Visitors to a glass factory must see that a fenced machine can start by itself. A triangular warning sign goes on the fence.
- It lies flat on welded steel mesh, with upright wires 2.5 mm thick, 22 mm apart.
- The triangle points up and is at least 150 mm high. It fits a space of 250 x 250 mm.
- People brush past it, so nothing on it may cut.
- It must stay on for the machine's life, through cleaning and knocks, and must not come off without tools.
- The background is yellow; the symbol is added later.
- 50 a year.

The mesh is steel, so a steel plate can be welded straight to its wires. That leaves no screws to loosen and nothing to unclip. I use DC01 sheet, 1.5 mm thick: stiff enough to stay flat over wires 22 mm apart, and only about 0.26 kg.

The shape is an equilateral triangle with corners rounded to 10 mm, so that none can catch a sleeve or a hand. It ends up 211 mm wide and 185 mm high, above the 150 mm asked and inside the space. It spans about nine wires, which gives plenty of places to weld.

Laser cutting makes the outline in one step, and there are no holes or folds. But it leaves the sheet's edges square and sharp, and they could cut a hand that brushes past. Both edges are therefore deburred and rounded to 0.5 mm all round before the plate is welded on and painted. Yellow paint gives the background.

CAD program (build123d, mm):

```python
"""Warning plate."""

import math
from build123d import *

SIGN = (340, 240, 1.5)
EDGE_ROUND = 0.5  # on both edges, all round, so that they can't cut a hand


def sin(angle):
    return math.sin(math.radians(angle))


def cos(angle):
    return math.cos(math.radians(angle))


def tan(angle):
    return math.tan(math.radians(angle))


def ring(circle, count, start=0, x=0, y=0):
    return [(x + circle / 2 * cos(start + k * 360 / count), y + circle / 2 * sin(start + k * 360 / count)) for k in range(count)]


def outline(corners):
    """A face through corners (x, y), each rounded if it has a radius as well."""
    turns = []
    for k, corner in enumerate(corners):
        p, r = Vector(corner[:2]), corner[2] if len(corner) > 2 else 0
        a, b = ((Vector(corners[j % len(corners)][:2]) - p).normalized() for j in (k - 1, k + 1))
        half = a.get_angle(b) / 2
        turns.append((p + a * r / tan(half), p + (a + b).normalized() * (r / sin(half) - r), p + b * r / tan(half)) if r else (p,))
    edges = []
    for turn, following in zip(turns, turns[1:] + turns[:1]):
        edges += [Edge.make_three_point_arc(*turn)] if len(turn) > 1 else []
        edges.append(Edge.make_line(turn[-1], following[0]))
    return Face(Wire(edges))


def prism(corners, height, plane=Plane.XY, mode=Mode.ADD):
    extrude(plane * outline(corners), amount=height, dir=plane.z_dir, mode=mode)


corners = [(*p, 10) for p in ring(260, 3, 90)]
t = SIGN[2]

with BuildPart() as plate:
    prism(corners, t)
    fillet([edge for face in plate.faces().filter_by(Axis.Z) for edge in face.edges()], EDGE_ROUND)

result = plate.part
```
